A belt-driven knife head is tensioned by raising its motor. The part wanted here holds the motor's screws behind a mounting plate and is pulled up to tighten the belt. Datum: the motor axis, at the floor of the plate's recess.
- Motor screws: four M5, at ±24.75 mm both ways, arriving through the recess floor.
- Recess: 58 mm wide and 8 mm deep. With the motor in its nominal position, the recess's top edge is 23.5 mm above the axis between the upper screws and 30 mm at them. Its bottom edge is 31.5 mm below the axis, with corners of 4.25 mm radius.
- Travel: 1 mm up, 2.5 mm down.
- Two M4 tension screws come down from above at ±12 mm, 3.75 mm from the recess floor, and reach 16.4 mm above the axis.
- A belt 34.2 mm across wraps a pulley on the axis, passes through this part's depth and runs straight down.
- Belt pull: 80 N rated, 240 N peak.
- Yearly need: 300.

The belt decides the outline. It wraps the pulley inside this part's thickness and leaves downward, so a closed ring is impossible. I make a U with a 38 mm opening, which leaves 1.9 mm round the belt.

The part is 7.5 mm thick, 0.5 mm below the recess's edge. That gives the M5 screws 1.5 diameters of thread, enough in 7075, and no loose nuts to hold behind the plate. It is milled from plate, left bare, and the tension threads are cut in a jig.

At 57.5 mm wide it slides in the recess with 0.25 mm on each side, so it can't turn when the screws are tightened. The upper corners rise as rounded lobes round their screws, while the bridge between them stops at 22.5 mm to leave the 1 mm of lift. The bridge is 7.8 mm deep at the tension screws, which engage about 6 mm.

The part in CadQuery (millimetres):

```python
"""Motor slider."""

import math
import cadquery as cq

MOTOR_S = 60
MOTOR_PCD = 70
MOTOR_BOLT = MOTOR_PCD / 2 * math.sin(math.radians(45))
SLIDER_T = 7.5
SLIDER_LOBE = 4
SLIDER_TOP = 22.5
SLIDER_BORE = 38
TENSION_Y, TENSION_DEEP = 12, 12


def slider_outline():
    """The motor slider about the motor's axis."""
    r = SLIDER_LOBE
    half = MOTOR_BOLT + r
    return (
        cq.Workplane("XY")
        .center(0, (SLIDER_TOP - half) / 2)
        .rect(2 * half, SLIDER_TOP + half)
        .extrude(SLIDER_T)
        .edges("|Z and <Y")
        .fillet(r)
        .union(
            cq.Workplane("XY")
            .pushPoints([(-MOTOR_BOLT, MOTOR_BOLT - 5), (MOTOR_BOLT, MOTOR_BOLT - 5)])
            .slot2D(10 + 2 * r, 2 * r, 90)
            .extrude(SLIDER_T)
        )
        .edges("|Z")
        .filter(lambda e: abs(e.Center().y - SLIDER_TOP) < 0.01 and abs(e.Center().x) < MOTOR_BOLT)
        .fillet(2)
    )


slider = (
    slider_outline()
    .faces(">Z")
    .workplane(origin=(0, 0, SLIDER_T))
    .hole(SLIDER_BORE)
    .moveTo(0, -MOTOR_S / 2)
    .rect(SLIDER_BORE, MOTOR_S)  # open below, for the belt
    .cutThruAll()
    .rarray(2 * MOTOR_BOLT, 2 * MOTOR_BOLT, 2, 2)
    .hole(5)
)

tension_holes = (
    cq.Workplane("XZ", origin=(0, SLIDER_TOP, SLIDER_T / 2))
    .pushPoints([(-TENSION_Y, 0), (TENSION_Y, 0)])
    .circle(4 / 2)
    .extrude(TENSION_DEEP)
)

result = slider.cut(tension_holes)
```
